A pot shelf under a gas range is a thin stainless sheet with its edges turned down, and its middle needs support from below. Take the centre of the sheet's underside as the datum, in mm.

- Carry 400 N placed at the middle to the left and right edges, with less than 1 mm of sag.
- The side edges stand at x = ±294. Their inward lips leave a clear opening from x = -288 to 288, through which the part must enter from below.
- It must not show from the side: the edges hang 30.8 below the underside.
- The sheet is 1.2 thick and its top must stay smooth.
- Washing water must not stay trapped.
- One per range, 1,000 ranges a year.

A hat section suits a thin sheet: two flanges lie against it for spot welds, which leave the top smooth, and the web sits low, where it adds most stiffness. It is folded from laser-cut 1.2 mm stainless 304, the shelf's own thickness, so the spot welds join equal sheets.

The hat is 80 mm wide inside, 112 mm over its flanges and 25.2 mm deep, which hides it behind the 30.8 mm edges. At 574 mm long it passes between the lips with 1 mm to spare at each end.

With 400 N in the middle, and no help counted from the shelf:

- stress: 400 × 574 / 4 / 1,180 mm³ = 49 MPa, about a quarter of yield;
- sag: 400 × 574³ / (48 × 200,000 × 19,400) = 0.4 mm.

The ends stay open, so water runs out of the box that hat and shelf form together.

CAD program (OpenSCAD, mm):

```openscad
// Shelf stiffener.

$fn = 96;

SHELF_T = 1.2;
LEG_X = 268;
SHELF_EDGE = 27;
SHELF_W = 2 * (LEG_X + SHELF_EDGE);
STIFFENER_W = 80;
STIFFENER_H = 24;

w = STIFFENER_W / 2;
h = STIFFENER_H;
t = SHELF_T;

// arc from angle a to angle a + turn
function arc(centre, r, a, turn) =
    let (n = $fn / 4)
    [for (i = [0 : n]) centre + r * [cos(a + turn * i / n), sin(a + turn * i / n)]];

// flange end, flange bend and web bend on the +Y side
function side(z, r_flange, r_web) = concat(
    [[w + 16, z]],
    arc([w + 2 * t, -2 * t], r_flange, 90, 90),
    arc([w - t, -h + t], r_web, 0, -90)
);

function flip(points) = [for (p = points) [-p.x, p.y]];
function reverse(points) = [for (i = [len(points) - 1 : -1 : 0]) points[i]];
function both_sides(points) = concat(points, reverse(flip(points)));

// inside of the bends: t, outside of the bends: 2 * t
near = both_sides(side(0, 2 * t, t));
far = both_sides(side(-t, t, 2 * t));

module stiffener() {
    rotate([90, 0, 90])
        linear_extrude(height = SHELF_W - 16, center = true)
            polygon(concat(near, reverse(far)));
}

stiffener();
```
